- Closes the top of a battery box so that cells can be changed with one screwdriver and no loose screw.
- Datum: middle of the box's front edge, at its top face; x right, y rearward, in mm.
- Opening: 47.4 wide, from y = 1.7 to 57.3. The box ends at y = 58.9.
- Front wall: 1.6 thick, with two slots at x = ±8, each 5.4 wide and 1.6 high, centred 2.3 below the top.
- Screw: M3 × 6 into an insert at x = 31, y = 46. A nylon washer, 6 × 0.8, stays on its thread under the cover, in a recess of the box.
- Eaves on both sides leave 56 free between them, as far back as y = 40.
- Cells: six, 138 g together. Their tops lie 1.8 below the datum, and they must not rattle or jump out.
- One a year.

One screw can hold the cover only if the opposite edge hooks in. Two L-shaped tongues, 5 mm wide and 1.4 mm thick, reach forward into the front wall's slots. The cover goes on a little to the rear, with its screw end slightly raised so that the nylon washer clears the box. It slides forward, and is then held down at the front.

The plate is 1.6 mm thick and 49.8 mm wide, so it overlaps the opening by 1.2 mm on each side and passes between the eaves. The screw lies outside the plate, so a 9 mm wide ear reaches out to it, behind the eaves. Its 3.2 mm hole lets the thread pass but not the nylon washer, so the screw stays with the cover.

Two ribs across the underside reach down 1.6 mm, to 0.2 mm above the cells. They keep the cells in place and stiffen the plate. With hooks underneath and only one to make, it is printed in resin.

CAD program (build123d, mm):

```python
"""Battery cover. Two tongues hook into the box's front wall, and one screw holds its ear. The origin lies on the box's top."""

from build123d import *

PITCH = 8
GAP = 0.1  # box and cover stop this far short of BOX_L at each end; the plays are multiples of it
BOX_L = 59
BOX_H = 4 * PITCH
BOX_WALL = 1.2
END_WALL = 1.6
CELL_D = 14.5
CELL_PITCH = 16
BAY_W = 47.4
COVER_T, COVER_TONGUE, COVER_SCREW_AT, COVER_EAR = 1.6, (5, 1.4), (31, 46), 9
M3 = 3
X = Vector(1, 0, 0)
UPPER_LAYER = BOX_WALL + 1.5 * CELL_D
TONGUES_AT = (-CELL_PITCH / 2, CELL_PITCH / 2)
TONGUE_DROP = 3

(wide, thick), back = COVER_TONGUE, GAP + END_WALL + 2 * GAP
with BuildPart() as part:
    with BuildSketch():
        with Locations((0, BOX_L / 2)):
            RectangleRounded(BAY_W + 2 * BOX_WALL, BOX_L - 2 * GAP, 1.5)
        SlotCenterPoint(Vector(COVER_SCREW_AT) - X * COVER_EAR / 2, COVER_SCREW_AT, COVER_EAR)
        with Locations(COVER_SCREW_AT):
            Circle(M3 / 2 + GAP, mode=Mode.SUBTRACT)
        with Locations(*[(x, 0) for x in TONGUES_AT]):
            Rectangle(wide + 4 * GAP, 2 * back, mode=Mode.SUBTRACT)
    extrude(amount=COVER_T)
    with BuildSketch(Plane.YZ):
        Polygon((3 * GAP, -TONGUE_DROP), (back + thick, -TONGUE_DROP), (back + thick, 0), (back, 0), (back, thick - TONGUE_DROP), (3 * GAP + 0.5, thick - TONGUE_DROP),
                (3 * GAP, thick - TONGUE_DROP - 0.5), align=None)
    tongue = extrude(amount=wide / 2, both=True, mode=Mode.PRIVATE)
    with Locations(*[(x, 0) for x in TONGUES_AT]):
        add(tongue)
    with BuildSketch():  # ribs that keep the cells down
        with Locations((0, BOX_L / 2)):
            with GridLocations(0, BOX_L / 2, 1, 2):
                Rectangle(BAY_W - 4 * GAP, BOX_WALL)
    extrude(amount=UPPER_LAYER + CELL_D / 2 + 2 * GAP - BOX_H)

result = part.part
```
